The main brush of a robot vacuum is driven at one end by this part, the last gear of its gearbox and its output shaft. Distances are in mm along the axis from the bearing's inner face, positive into the gearbox.

1. Ball bearing 6801 (12 × 21 × 5), from -5 to 0.
2. Driving pinion: acetal, 18 teeth, module 0.8, 20 degrees, no profile shift, 19.2 away, from 0.3 to 5.4. The reduction is 30:18.
3. On the pinion's shaft a Ø30.8 wheel turns from 5.4 to 9.4.
4. The gearbox lid has a Ø4.14 hole, from 9.7 to 11.5.
5. The brush has a square socket, 8.3 wide with 1.2 corner radii, from -7.5 to -16. To remove the brush, the user pulls its far end down first, so it tilts.
6. Torque is 0.05 N m, 0.17 at a jam; speed is 1,200 rpm.
7. 60,000 a year.

Gear, shaft and coupling are one PA6 moulding, so nothing can slip at a jam. PA6 is tough and pairs well with the acetal pinion.

- The ratio gives 30 teeth. They are 4 mm wide and end at 4.5, clear of the large wheel that starts at 5.4.
- A Ø12.04 seat is pressed into the bearing, against a Ø14 shoulder.
- One narrow bearing can't hold the gear upright against the tooth force, so a Ø4 stub runs in the lid's hole. Its draft thins it to about 3.9 there. The play of 0.25 lets the gear lean by 0.6 degrees at most, which is 0.04 across the teeth, a third of their 0.12 backlash.
- The coupling is an 8 mm square, 5.5 long. Its sides taper by 9 degrees to about 6.3 at the tip, so the brush can tilt off.
- A Ø4.4 core runs up from the tip and ends 2.2 below the gear's far face. Without it the shaft would be a solid 12 mm lump that sinks. It leaves about 0.9 of wall at the square's tip.

CAD program (build123d, mm):

```python
"""Roller drive gear; the roller is the brush.
The bearing's inner face, the brief's zero, is at z = 2 here; +z points into the gearbox."""

from math import acos, cos, degrees, pi, radians, sin, tan
from build123d import *

def polar(radius, angle, origin=(0, 0)):
    return origin[0] + radius * cos(radians(angle)), origin[1] + radius * sin(radians(angle))


WALL = 2
DRAFT = 0.6
PRESS = 0.08
BACKLASH = 0.12
PRESSURE_ANGLE = 20
CASE_DEPTH = 11.7
CASE_LID = 1.8
GEAR_Z = 2.3
GEAR_W = 4.2
ROLLER_STAGES = [(0.6, 12, 50), (0.8, 18, 30)]  # 6.9 to 1
DOG = 8
DOG_TAPER = 9


def rect(x0, x1, y0, y1, r=0):
    with BuildSketch() as outline:
        with Locations(((x0 + x1) / 2, (y0 + y1) / 2)):
            Rectangle(abs(x1 - x0), abs(y1 - y0))
        if r:
            fillet(outline.vertices(), r)
    return outline.sketch


def rects(w, h, centres=((0, 0),), r=0):
    return Sketch() + [rect(x - w / 2, x + w / 2, y - h / 2, y + h / 2, r) for x, y in centres]


def discs(r, centres=((0, 0),)):
    with BuildSketch() as outline:
        with Locations(*centres):
            Circle(r)
    return outline.sketch


def tip_radius(module, teeth, shift):
    return module * (teeth / 2 + 1 + shift - max(shift, 0) / 3)


def involute(module, teeth, shift):
    """A spur gear with a tooth on the x axis."""
    alpha, pitch = radians(PRESSURE_ANGLE), module * teeth / 2
    base, tip, root = pitch * cos(alpha), tip_radius(module, teeth, shift), pitch - module * (1.25 - shift)
    foot = max(base, root)

    def half(r):
        roll = acos(min(base / r, 1))
        return degrees((pi / 2 + 2 * shift * tan(alpha)) / teeth - BACKLASH / 4 / pitch + tan(alpha) - alpha - tan(roll) + roll)

    corners = []
    with BuildSketch() as outline:
        with BuildLine():
            for k in range(teeth):
                at, step = 360 * k / teeth, 360 / teeth
                rise, fall = [[polar(r, at + way * half(r)) for r in (foot, (foot + tip) / 2, tip)] for way in (-1, 1)]
                corners += [Edge.make_three_point_arc(*rise), Edge.make_line(rise[2], fall[2]), Edge.make_three_point_arc(*fall[::-1])]
                gap = [fall[0], polar(foot, at + step - half(foot))]
                if foot - root > 0.05:
                    gap[1:1] = [polar(root, at + half(foot)), polar(root, at + step - half(foot))]
                corners += [Edge.make_line(a, b) for a, b in zip(gap, gap[1:])]
            add(corners)
        make_face()
    return outline.sketch


def prism(outline, start, end, axis="Z", lean=DRAFT):
    """The outline, drawn at start on the axis and extruded to end; it narrows toward end by the draft.
    An outline across X is drawn in (y, z), one across Y in (x, z)."""
    plane = {"X": Plane.YZ.offset(start), "Y": Plane.XZ.offset(-start), "Z": Plane.XY.offset(start)}[axis]
    way = Vector(*[(end - start) * (axis == name) for name in "XYZ"])
    solids = []
    for face in outline.faces():
        with BuildPart() as feature:
            extrude(plane * face, amount=way.length, dir=way.normalized())
            if lean:
                walls = feature.faces().filter_by(lambda f: abs(f.normal_at().dot(way)) < 1e-3)
                draft(walls, Plane(plane.origin, z_dir=way), lean)
        solids += feature.part.solids()
    return Part(solids)


def pad(outline, start, end, axis="Z", lean=DRAFT):
    add(prism(outline, start, end, axis, lean))


def pocket(outline, start, end, axis="Z", lean=DRAFT):
    add(prism(outline, start, end, axis, lean), mode=Mode.SUBTRACT)


module, _, teeth = ROLLER_STAGES[1]
with BuildPart() as gear:
    pad(involute(module, teeth, 0), GEAR_Z + 0.2, GEAR_Z + GEAR_W, lean=0)
    pad(discs(7), GEAR_Z + 0.2, WALL, lean=0)
    pad(discs(6 + PRESS / 4), WALL, WALL - 5, lean=0)  # seat of bearing 6801
    pad(discs(5.9), WALL - 5, -5, lean=0)
    pad(rects(DOG, DOG, r=1.2), -5, -10.5, lean=DOG_TAPER)  # tapered, so that the roller tilts out
    pad(discs(2), GEAR_Z + GEAR_W, CASE_DEPTH + CASE_LID)
    pocket(discs(2.2), -10.5, GEAR_Z + 2)

result = gear.part
```
